- Keeps three rollers evenly spaced under the turning tray of a microwave oven.
- Datum: the tray's axis and the flat floor of the round well in which the rollers run.
- Rollers: 16 mm across, 6 wide, 4.4 bore, rolling at a radius of 132. They go on by hand without tools and must stay on.
- Well: flat out to radius 134.3, then rounded into a wall that slopes outward 7 over a rise of 9.
- Tray: its underside is 16 above the floor. It rests on the rollers, and its load must pass straight through them.
- A drive coupler, 42.4 across, turns in the middle.
- Motion: 2.5 rpm, half the tray's speed.
- The user lifts it out and washes it. Microwaves, steam, hot spills, up to 120 °C.
- One an oven, 200,000 a year.

The ring only spaces the rollers, so it can be light and cheap to mould: PP, which does not heat in the microwave field and melts only at about 160 °C. It is a flat hoop, 254 mm outside, 8 wide and 3 thick, with 6.5 mm of air above and below.

Three axles point outward. They are 4 mm thick in the rollers' 4.4 mm bores. With that 0.2 mm all round, the tray presses each roller on the floor and the axle carries nothing but the ring. A shoulder and a barb stand 6.5 mm apart, for a roller 6 wide.

The axle's end is split by a 1.4 mm slot, so its halves close as the roller goes over the barb, which is 5.1 mm across. The barb is oval and stands out only in the direction in which the halves spring. The mould parts through the axles, so they need no slides.

The model, in FreeCAD:

```python
"""Roller ring. The origin is on the tray's axis, level with the axles' middle: 8 above the well's floor."""

import FreeCAD as App
import Part
from FreeCAD import Vector

ROLLER_W = 6
TRACK_R = 132
RING_R = 127
AXLE_D = 4

X = Vector(1, 0, 0)
Z = Vector(0, 0, 1)

end = TRACK_R + ROLLER_W / 2 + 0.25
shoulder = end - ROLLER_W - 0.5

collar = Part.Face(Part.makePolygon([
    Vector(RING_R - 3, 0, 0), Vector(shoulder, 0, 0), Vector(shoulder, 3, 0),
    Vector(RING_R - 1, 3, 0), Vector(RING_R - 3, 1.5, 0), Vector(RING_R - 3, 0, 0),
])).revolve(Vector(0, 0, 0), X, 360)
pin = Part.Face(Part.makePolygon([
    Vector(shoulder, 0, 0), Vector(end + 2, 0, 0), Vector(end + 2, 0, 1.6),
    Vector(end + 0.4, 0, 2.55), Vector(end, 0, 2.55), Vector(end, 0, AXLE_D / 2),
    Vector(shoulder, 0, AXLE_D / 2), Vector(shoulder, 0, 0),
])).revolve(Vector(0, 0, 0), X, 360)

# the barb stands out only the way that its halves spring
r = AXLE_D / 2
y = 1.2 / 2
slot = Part.Face(Part.Wire([
    Part.LineSegment(Vector(end, -y, -r), Vector(end, y, -r)).toShape(),
    Part.Arc(Vector(end, y, -r), Vector(end, y + r, 0), Vector(end, y, r)).toShape(),
    Part.LineSegment(Vector(end, y, r), Vector(end, -y, r)).toShape(),
    Part.Arc(Vector(end, -y, r), Vector(end, -y - r, 0), Vector(end, -y, -r)).toShape(),
])).extrude(X * 2)
sides = Part.makeCylinder(AXLE_D, 2, Vector(end, 0, 0), X).cut(slot)

# the split end springs through the roller
slit = Part.makeBox(12, 1.4, 8, Vector(end - 6, -0.7, -4))

axle = collar.fuse(pin.cut(slit).cut(sides))

ring = Part.makeCylinder(RING_R, 3, Vector(0, 0, -1.5))
ring = ring.cut(Part.makeCylinder(RING_R - 8, 3, Vector(0, 0, -1.5)))
for angle in (0, 120, 240):
    ring = ring.fuse(axle.rotated(Vector(0, 0, 0), Z, angle))

result = ring.removeSplitter()
Part.show(result)
```
